Design the cover for the open top of a camera head, 136 wide (x) and 196 long (y), with corners of 7. Datum: the centre of the box's rim.

The rim has M3 threads, 8 deep, at x = ±62.5, y = ±92.5. A sponge cord lies in a groove 3 mm in from the edge and passes inside the screws on a radius of 16.5; it stands 0.6 proud and must be pressed flat all round. Inside, cables rise 12 above the rim between y = −40 and 0, and a shaft end at (40, −36) and a wheel's rim at (40, 0) rise 4.5. A round cap with a 44 mm spigot closes an access hole in the top, centred at y = 14.

The head stands in rain and sun and may get a hand leaned on it. 150 a year.

Rain should run off, so the top is 21 mm above the rim along the middle and falls to 9 mm at both ends. Under a 2.5 mm roof that leaves 18.5 mm inside, enough for the cables.

The side walls are 5 mm thick, because their lower faces must cover the cord. In the corners the hollow has a radius of 20. This leaves solid material for the screws, whose heads sink to 4 mm above the rim, and keeps a face over the cord where it turns inwards. The upper edges are rounded by 2.5. A 44.6 hole takes the cap.

Sloping roof, thick corners and deep screw wells would be slow to mill and need a costly mould. Printed in PA12 powder they cost nothing extra. Paint seals the surface and keeps the sun off.

The part in build123d (millimetres):

```python
"""Head lid. Heights count from the floor under the robot: the box's rim, the brief's datum, lies at z = 765."""

from build123d import *

CLEAR = {3: 3.4, 4: 4.5, 5: 5.5, 6: 6.6}  # ISO 273 medium
COUNTERBORE = {3: 6.5, 4: 8, 5: 10, 6: 11}
LEAD_IN = 0.5
DOWN = (Align.CENTER, Align.CENTER, Align.MAX)


def grid(x, y):
    return [(i * x, j * y) for j in (-1, 1) for i in (-1, 1)]


def above(points, z):
    return [Pos(x, y, z) for x, y in points]


BOX_HALF_X = 68
BOX_HALF_Y = 98
BOX_R = 7
BOX_TOP = 765
BOX_WALL = 5
BOX_INNER_R = 14
BOX_LID_HOLES = grid(BOX_HALF_X - 5.5, BOX_HALF_Y - 5.5)
HEAD_LID_EDGE, HEAD_LID_TOP, HEAD_LID_FLAT, HEAD_LID_WALL, HEAD_LID_SINK = 774, 786, 45, 2.5, 769
TOP_CAP_Y = 14
TOP_CAP_SPIGOT = 44


def hole(d, depth):
    Cylinder(d / 2, depth, align=DOWN, mode=Mode.SUBTRACT)


def counterbored(d, sink, depth):
    hole(COUNTERBORE[d], sink)
    hole(CLEAR[d], depth)


def rounded(points, radii, plane=Plane.XY):
    """A polygon with one radius for all corners, or one for each."""
    with BuildSketch(plane) as outline:
        add(Face(Wire.make_polygon([p[:2] for p in points])))
        for point, radius in zip(points, radii if isinstance(radii, list) else [radii] * len(points)):
            if radius:
                fillet(outline.vertices().sort_by_distance((*point[:2], 0))[0], radius)
    return outline.sketch


def pad(size, z0, z1, mode=Mode.ADD):
    with BuildSketch(Plane.XY.offset(z0)) as outline:
        RectangleRounded(*size)
    add(extrude(outline.sketch, z1 - z0, mode=Mode.PRIVATE), mode=mode)


def box_outline(by=0, radius=BOX_R):
    return 2 * (BOX_HALF_X - by), 2 * (BOX_HALF_Y - by), radius


def lid_form(wall=0.0, by=0.0, radius=BOX_R):
    ridge = [(-BOX_HALF_Y, BOX_TOP - wall), (BOX_HALF_Y, BOX_TOP - wall), (BOX_HALF_Y, HEAD_LID_EDGE - wall), (HEAD_LID_FLAT, HEAD_LID_TOP - wall), (-HEAD_LID_FLAT, HEAD_LID_TOP - wall), (-BOX_HALF_Y, HEAD_LID_EDGE - wall)]
    with BuildPart() as form:
        extrude(rounded(ridge, [0, 0, 0, 100, 100, 0], Plane.YZ), BOX_HALF_X, both=True)
        pad(box_outline(by, radius), BOX_TOP - wall, HEAD_LID_TOP + 1, Mode.INTERSECT)
    return form.part


outside, room = lid_form(), lid_form(HEAD_LID_WALL, BOX_WALL, BOX_INNER_R + 6)
with BuildPart() as lid:
    add(outside)
    fillet(lid.edges().filter_by(lambda e: e.bounding_box().min.Z > HEAD_LID_EDGE - 1 and e.bounding_box().size.X < 2 * BOX_HALF_X - 1), 2.5)
    chamfer(lid.faces().sort_by(Axis.Z)[0].edges(), LEAD_IN)
    add(room, mode=Mode.SUBTRACT)
    with Locations(*above(BOX_LID_HOLES, HEAD_LID_TOP)):
        counterbored(3, HEAD_LID_TOP - HEAD_LID_SINK, HEAD_LID_TOP - BOX_TOP)
    with Locations((0, TOP_CAP_Y, HEAD_LID_TOP)):
        hole(TOP_CAP_SPIGOT + 0.6, HEAD_LID_WALL + 1)

result = lid.part
```
